Two of these side members hang from the sides of a robot's steering carrier, 46 mm apart, and carry the pins of the suspension links. From the lower pin, x toward the wheel, the second pin is 68 mm above; the carrier's side runs from z = 127 to 145 and has M6 threads at x = −7, 15.5 and 38 and 6 mm dowels at −20 and 51, all at z = 136; a steering motor's plate between them has M5 threads at x = −20.2 and 5.8, z = 89, and must slide 1.5 mm each way to tension a belt; and the motor's cable leaves sideways at x = −7, z = 34. A sill puts up to 1.3 kN on one lower 8 mm pin, which stands out 10 mm, a sloping cover leaves little height over the outer end, and 400 are needed a year.

All interfaces lie in one plane, so it is a plate: laser cut, with the accurate holes and slots milled afterwards.

- **Material and thickness:** a pressed pin loaded 5 mm outside the plate levers on its hole. With 10 mm of seat, 1.3 kN gives an edge pressure of about 16 + 97 = 113 MPa, again and again. C45 keeps the press fit; aluminium would slowly let go.
- **Outline:** 42 mm wide down to the pins, with an arm along the carrier. Its outer tip is 2 mm lower than the rest, under the cover's slope.
- **Location:** one dowel hole is round. The other is a slot, 7 × 6.04 mm, that points at the first, so the dowels' spacing may vary while the angle stays fixed. Three M6 screws clamp.
- **Motor:** two 5.5 mm slots give the 1.5 mm of belt travel each way, and a window 18 × 36 mm passes the cable.

The part is symmetrical through its thickness, so it fits both sides. It is tumbled and blackened.

The part in build123d (millimetres):

```python
"""Cheek. Flat, as it is cut: x runs toward the wheel, y is the height, and the lower pin is at (118, 104)."""

from math import asin, cos, pi
from build123d import *

WHEELBASE = 456
UP = (0, 0, 1)
SIDES = (-1, 1)
CLEAR = {3: 3.4, 4: 4.5, 5: 5.5, 6: 6.6, 8: 9}  # ISO 273 clearance holes
PIN_D = 8
SLIP = 0.04
LOCATOR_D = 6
BELT_PITCH = 5
BELT_TEETH = 80
PINION_TEETH = 16
PULLEY_TEETH = 48
KINGPIN_X = WHEELBASE / 2
CARRIER_Z = (216, 231, 249)
CHEEK_T, CHEEK_X, CHEEK_FOOT, CHEEK_KNEE = 10, (90, 132, 178), 92, 227
CHEEK_DROP = 2
CHEEK_BOLTS, CHEEK_DOWELS, PIN_FIT = (111, 133.5, 156), (98, 169), 0.02  # the links' pins are pressed in by this much
DOWEL_SLOT = (7, LOCATOR_D + SLIP)  # a cheek's second dowel only clocks it, in a slot that points at the first
MOTOR_GLAND_Z = 138
PLATE_Z, PLATE_BOLTS, TAKE_UP = (188, 198), 13, 1.5  # the motor's plate slides this far each way
PIVOT_X = 22
PIVOT_Z = (104, 172)
LINK_L = 96
ON_FOOT = (Align.CENTER, Align.CENTER, Align.MIN)


def at(x, y, z, way=UP):
    """A place whose z axis points this way: out of a hole, or toward a screw's head."""
    return Plane((x, y, z), z_dir=way).location


def rod(d, low, high, mode=Mode.ADD):
    with Locations((0, 0, low)):
        Cylinder(d / 2, high - low, align=ON_FOOT, mode=mode)


def drill(places, d, depth):
    with Locations(*places):
        rod(d, -depth, 0, Mode.SUBTRACT)


def solve(f, low, high):
    """Where f turns from negative to positive."""
    for _ in range(28):
        mid = (low + high) / 2
        low, high = (mid, high) if f(mid) < 0 else (low, mid)
    return low


PINION_R, PULLEY_R = (teeth * BELT_PITCH / (2 * pi) for teeth in (PINION_TEETH, PULLEY_TEETH))


def belt_slant(centres):
    return asin((PULLEY_R - PINION_R) / centres)


def belt_length(centres):
    slant = belt_slant(centres)
    return 2 * centres * cos(slant) + PINION_R * (pi - 2 * slant) + PULLEY_R * (pi + 2 * slant)


BELT_CENTRES = solve(lambda centres: belt_length(centres) - BELT_TEETH * BELT_PITCH, 60, 200)
PINION_X = KINGPIN_X - BELT_CENTRES
OUTER_PIVOT_X = PIVOT_X + LINK_L

(back, waist, nose), (_, arm, top) = CHEEK_X, CARRIER_Z
with BuildPart() as cheek:
    with BuildSketch() as flat:
        Polygon((back, CHEEK_FOOT), (waist, CHEEK_FOOT), (waist, CHEEK_KNEE), (nose, arm), (nose, top - CHEEK_DROP), (waist, top), (back, top), align=None)
        fillet(flat.vertices(), 6)
        with Locations(((back + waist) / 2, MOTOR_GLAND_Z)):
            SlotOverall(36, 18, rotation=90, mode=Mode.SUBTRACT)  # the motor's cable
        with Locations(*[(PINION_X + end * PLATE_BOLTS, sum(PLATE_Z) / 2) for end in SIDES]):
            SlotCenterToCenter(2 * TAKE_UP, CLEAR[5], mode=Mode.SUBTRACT)
        with Locations((CHEEK_DOWELS[1], (arm + top) / 2)):
            SlotOverall(*DOWEL_SLOT, mode=Mode.SUBTRACT)
    extrude(amount=CHEEK_T)
    drill([at(x, (arm + top) / 2, CHEEK_T) for x in CHEEK_BOLTS], CLEAR[6], CHEEK_T)
    drill([at(CHEEK_DOWELS[0], (arm + top) / 2, CHEEK_T)], LOCATOR_D, CHEEK_T)
    drill([at(OUTER_PIVOT_X, z, CHEEK_T) for z in PIVOT_Z], PIN_D - PIN_FIT, CHEEK_T)

result = cheek.part
```
